The part is the trigger of a hand gripper, pulled straight back 35 mm by two fingers. Normal pull is about 50 N; it must survive 150 N.

Coordinates: y rearward from the body's front, z up from the underside of the sliding plate that it drives, x = 0 the centre line.

The plate has a through pocket 10.3 wide and 4.8 long, centred at y = 19.25, with 1.6 mm corner radii, and M3 threads 4.4 deep at (0, 27) and (0, 38), reached from below. The plate's rear edge is at y = 48. Between z = -0.6 and -5.6 the trigger passes a floor slot 11 mm wide, whose front end at y = 17 is its rest stop. Below that it slides into a grip slot 11.4 mm wide with its bottom at z = -52.6. The floor slot ends at y = 88, the grip slot at y = 88.5. The grip's front lies at about y = 52 and its back at y = 94 to 99. From the back to the trigger's face allow 100 mm at most, and let no finger get behind it at rest.

Make 300 a year, for indoor use.

Two fingers need a tall bar and the slot allows a thin one, so the trigger is a blade 10 mm wide, 0.5 mm clear of the floor slot on each side. Its hollowed face lies at y = 9.5 to 12.5, about 90 mm from the palm at worst.

The blade reaches back to y = 52, so at rest only a narrow gap is left before the grip and no finger fits behind it.

It is printed in PETG on its side: the pull then bends it along the layers. The screw holes lie flat in that position and have pointed roofs.

A tenon 10 × 4.5 mm takes the thrust, 150 N over about 43 mm² or 3.5 MPa. Its corners are cut to clear the pocket's radii. Two M3 screws take the tilting moment, 150 N × 30 mm = 4.5 N m; about 175 N falls on the front one. The outer edges have 1.2 mm chamfers for the fingers.

The model, in CadQuery:

```python
"""Trigger. Its origin is level with the shoulder that bears on the sliding plate.
The levels among the constants count from the sole of the grip, CAM_Z lower."""

import math
import cadquery as cq

GRIP_H = 104
FLOOR_T = 5
FLOOR_Z = GRIP_H + FLOOR_T
LEAD = 0.4
CLEAR_D = 3.4
HEAD_D = 6.3
OVERHANG = 48
CAM_Z = FLOOR_Z + 0.6
TRIGGER_W, TRIGGER_TOP, TRIGGER_Z, TRIGGER_R, TRIGGER_CHAMFER = 10, 100.5, 58, 3, 1.2
TRIGGER_FACE = [(10, TRIGGER_TOP), (12.5, 80), (9.5, TRIGGER_Z)]
FLUTE_BACK, FLUTE_W, FLUTE_DEPTH = 5.5, 2.5, 0.6
NECK_FRONT, NECK_REAR = 17, 52  # the released blade still reaches the grip, so no finger gets behind it
TENON_L, TENON_H, TENON_CORNER = 4.5, 4, 1
TRIGGER_SCREWS, TRIGGER_SEAT_Z = [(0, 27), (0, 38)], 93.3


def teardrop(d, h):
    """A hole that lies while the piece is printed, with a pointed roof toward +X."""
    lean = math.radians(OVERHANG)
    x, y = d / 2 * math.sin(lean), d / 2 * math.cos(lean)
    return (
        cq.Workplane("XY")
        .moveTo(x, -y)
        .lineTo(d / 2 / math.sin(lean), 0)
        .lineTo(x, y)
        .threePointArc((-d / 2, 0), (x, -y))
        .close()
        .extrude(h)
    )


trigger = (
    cq.Workplane("YZ", origin=(0, 0, -CAM_Z))
    .moveTo(*TRIGGER_FACE[0])
    .threePointArc(TRIGGER_FACE[1], TRIGGER_FACE[2])
    .lineTo(NECK_REAR, TRIGGER_Z)
    .lineTo(NECK_REAR, CAM_Z)
    .lineTo(NECK_FRONT, CAM_Z)
    .lineTo(NECK_FRONT, TRIGGER_TOP)
    .close()
    .extrude(TRIGGER_W / 2, both=True)
    .faces("<Z").edges("|X").fillet(TRIGGER_R)
)
trigger = (
    trigger.faces("|X").edges()
    .filter(lambda e: e.Center().z < TRIGGER_TOP - CAM_Z - 1)
    .chamfer(TRIGGER_CHAMFER)
)

# A flute down each side sets off the finger bar
flute = cq.Workplane("XY").box(FLUTE_DEPTH, FLUTE_W, TRIGGER_TOP - TRIGGER_Z, centered=False)
for x in (TRIGGER_W / 2 - FLUTE_DEPTH, -TRIGGER_W / 2):
    trigger = trigger.cut(flute.translate((x, TRIGGER_FACE[0][0] + FLUTE_BACK, TRIGGER_Z - CAM_Z)))

# The tenon's corners clear the round ones of the milled mortise
tenon = (
    cq.Workplane("XY")
    .center(0, NECK_FRONT + TENON_L / 2)
    .rect(TRIGGER_W, TENON_L)
    .extrude(TENON_H)
    .edges("|Z").chamfer(TENON_CORNER)
    .faces(">Z").edges().chamfer(LEAD)
)
trigger = trigger.union(tenon)

for x, y in TRIGGER_SCREWS:
    trigger = trigger.cut(teardrop(CLEAR_D, CAM_Z - TRIGGER_SEAT_Z).translate((x, y, TRIGGER_SEAT_Z - CAM_Z)))
    trigger = trigger.cut(teardrop(HEAD_D, TRIGGER_SEAT_Z - TRIGGER_Z).translate((x, y, TRIGGER_Z - CAM_Z)))

result = trigger
```
